At 2,800 rpm and with up to 0.15 N m, this piece has to lift at least 9 m³ of filtered pool water an hour through an upright duct of 54.5 mm bore. With the end of the 8 mm motor shaft as zero, the duct's bore runs from 18 mm below to fixed guide vanes 9 mm above, the seal housing ends 17 mm below, and the shaft has a flat, 7 mm across, over its last 13.5 mm and an M4 thread 9 mm deep in its end. Seen from above the shaft turns anticlockwise; sand finer than 0.2 mm passes through, and 20,000 pieces are needed a year.

Much water at little pressure calls for an axial wheel. It is 53 mm across, which leaves 0.75 mm to the duct, enough for fine sand and a little run-out.

Four twisted blades, 2.2 mm thick measured upright, have a pitch of about 55 mm, or 2.6 m/s without slip at 2,800 rpm. The required 2.5 l/s through 2,020 mm² between hub and tip is 1.2 m/s, so about half is left for slip and pressure. The real flow needs a test.

Seen from above, the blades don't overlap, so a mould that opens straight can form them. Glass-filled PBT keeps them stiff and takes up little water.

The hub is 16 mm high. Its bore, with a flat, holds 13 mm of the shaft and takes the torque. A 3 mm web on top lies on the shaft's end under an M4 screw, whose head stays below the guide vanes. Underneath, 4 mm remain to the seal housing.

The part in CadQuery (millimetres):

```python
"""Impeller. z = 0 is the hub's underside, 13 mm below the end of the motor shaft; PUMP_END and IMPELLER_Z are the heights of shaft end and underside above the pool's floor."""

import math
import cadquery as cq

SLIGHT = 0.6
SHUT_OFF = 3.5
CLEAR = 4.3
SHAFT_D = 8
SHAFT_FLAT = 7
PUMP_END = 188
IMPELLER_Z, IMPELLER_D, IMPELLER_H, BLADES = 175, 53, 16, 4


def tan(degrees):
    return math.tan(math.radians(degrees))


def peg(d, length, draft):
    """A round boss or hole from z = 0 upward, narrowing by draft."""
    return cq.Workplane(obj=cq.Solid.makeCone(d / 2, d / 2 - length * tan(draft), length))


def flat_bore(depth):
    """For a shaft with a flat toward +x: from its mouth at z = 0 to its floor, with a lead-in."""
    play = 0.01 + depth * tan(SLIGHT)
    flat = SHAFT_FLAT - SHAFT_D / 2
    room = (
        cq.Workplane("XZ")
        .polyline([(-6, 0), (flat + play, 0), (flat + 0.01, depth), (-6, depth)])
        .close()
        .extrude(6, both=True)
    )
    return peg(SHAFT_D + 2 * play, depth, SLIGHT).intersect(room).union(peg(SHAFT_D + 1.3, 0.6, 45))


BLADE_ROWS = [(6, 4.4, 5.8), (13, 9, 6), (20, 13.5, 6), (27.5, 16, 5.6)]  # radius, half the chord across, half the rise


def loft(sections):
    return cq.Workplane(obj=cq.Solid.makeLoft([cq.Wire.makePolygon([cq.Vector(*p) for p in points], close=True) for points in sections]))


def blade(thick):
    """One twisted blade. It is left-handed: turning about +z, it drives the water up."""
    return loft([[(r, w * s, IMPELLER_H / 2 - h * s + t * thick / 2) for s, t in ((-1, -1), (1, -1), (1, 1), (-1, 1))] for r, w, h in BLADE_ROWS])


def under_blade():
    """The room under a blade's middle surface. It widens downward, so that the mould's halves close on slopes."""
    root, tip = BLADE_ROWS[0][0], BLADE_ROWS[-1][0]

    def corner(r, w, h, s, drop):
        flare = 1.5 * drop * tan(SHUT_OFF)
        return r + flare * (2 * (r - root) / (tip - root) - 1), s * (w + 0.2 + flare), IMPELLER_H / 2 - s * h * (w + 0.2 + flare) / w - drop

    return loft([[corner(*row, s, drop) for s, drop in ((-1, 20), (1, 20), (1, 0), (-1, 0))] for row in BLADE_ROWS])


socket = PUMP_END - IMPELLER_Z

rim = cq.Workplane("XY", origin=(0, 0, -5)).circle(IMPELLER_D / 2).extrude(30)
vane = blade(2.2).intersect(rim)
# under the blades the hub is drafted the other way
root = under_blade().intersect(peg(15.5, IMPELLER_H, -SLIGHT))

impeller = (
    cq.Workplane("XZ")
    .polyline([(0, 0), (7.7, 0), (7.5, IMPELLER_H), (0, IMPELLER_H)])
    .close()
    .revolve(360, (0, 0), (0, 1))
    .edges(">Z")
    .fillet(1)
)
for piece in (vane, root):
    for k in range(BLADES):
        impeller = impeller.union(piece.rotate((0, 0, 0), (0, 0, 1), k * 360 / BLADES))

impeller = impeller.cut(cq.Workplane("XY").circle(CLEAR / 2).extrude(IMPELLER_H)).cut(flat_bore(socket))

result = impeller
```
